- Fixed internal gear of a powered prosthetic wrist. A motor's pinion rolls round inside it and turns the hand.
- Pinion: 17 teeth, module 0.6, 20 degree pressure angle, its axis 12 mm from the wrist's. Its teeth run from 0.3 to 4.8 mm above the floor on which the gear stands.
- Outside: a bought tolerance ring, 40 x 42 x 5 mm, sits between the gear and a 42 mm bore. It must slip on the gear at 3 N m, again and again, without scoring it.
- The gear is pushed into the tolerance ring from above.
- Load: 2.5 N m when driving, 3 N m at the slip.
- Dry, indoors, greased teeth.
- 100 a year.

The centre distance sets the tooth count: 12 = 0.6 x (N - 17) / 2 gives 57 teeth. At the 17.1 mm pitch radius, 3 N m is 175 N on the teeth.

The harder duty is on the rim, which has to slip without galling. So I choose 42CrMo4, turned, broached and hardened, with the 40 mm rim ground afterwards. Between tooth roots and rim 2.15 mm of steel remains.

The gear is 5 mm wide, like the tolerance ring, and covers the pinion's full face. Its tooth tips are cut back to 0.75 module, which leaves 0.3 mm over the pinion's root. The tooth spaces are 0.06 mm wider than nominal for backlash.

A 0.6 mm chamfer on the lower outside edge leads the gear into the tolerance ring, and a 0.4 mm one on the upper ends of the tooth tips leads in the pinion.

The model, in CadQuery:

```python
"""Ring gear."""

import math
import cadquery as cq

SPUR_MODULE = 0.6
RING_TEETH = 57
RING_D = 40
RING_W = 5
SPUR_BACKLASH = 0.06
TOOTH_LEAD_IN = 0.5
PRESSURE_ANGLE = 20


def polar(r, angle):
    return r * math.cos(math.radians(angle)), r * math.sin(math.radians(angle))


def gear_flanks(module, teeth, thin, tip, root):
    """Radius and half angle of a tooth at root, start of the involute, its middle and tip."""
    pitch, pressure = module * teeth / 2, math.radians(PRESSURE_ANGLE)
    base, low, high = pitch * math.cos(pressure), pitch - root * module, pitch + tip * module

    def half(r):
        roll = math.acos(min(base / r, 1))
        return math.degrees(math.pi / 2 / teeth - thin / 2 / pitch + math.tan(pressure) - pressure - math.tan(roll) + roll)

    start = max(base, low + 0.1 * module)
    return [(r, half(r)) for r in (low, start, (start + high) / 2, high)]


def gear_sketch(teeth, flanks):
    """Involute teeth, the first on +x."""
    root, root_half = flanks[0]
    sketch = cq.Workplane("XY").moveTo(*polar(root, -root_half))
    for k in range(teeth):
        middle = 360 * k / teeth
        up, down = ([polar(r, middle + way * half) for r, half in flanks] for way in (-1, 1))
        sketch = (
            sketch.lineTo(*up[1])
            .threePointArc(up[2], up[3])
            .threePointArc(polar(flanks[3][0], middle), down[3])
            .threePointArc(down[2], down[1])
            .lineTo(*down[0])
            .threePointArc(polar(root, middle + 180 / teeth), polar(root, middle + 360 / teeth - root_half))
        )
    return sketch.close()


RING_FLANKS = gear_flanks(SPUR_MODULE, RING_TEETH, thin=-SPUR_BACKLASH, tip=1.25, root=0.75)
RING_PILOT = round(2 * RING_FLANKS[0][0] - 0.2, 1)

teeth = gear_sketch(RING_TEETH, RING_FLANKS).extrude(RING_W)
gear = (
    cq.Workplane("XY")
    .circle(RING_D / 2)
    .circle(RING_PILOT / 2)
    .extrude(RING_W)
    .faces("<Z").edges(cq.selectors.RadiusNthSelector(-1)).chamfer(0.6)
    .faces(">Z").edges(cq.selectors.RadiusNthSelector(-1)).chamfer(0.3)
    .faces(">Z").edges(cq.selectors.RadiusNthSelector(0)).chamfer(TOOTH_LEAD_IN)
    .cut(teeth)
)

result = gear
```
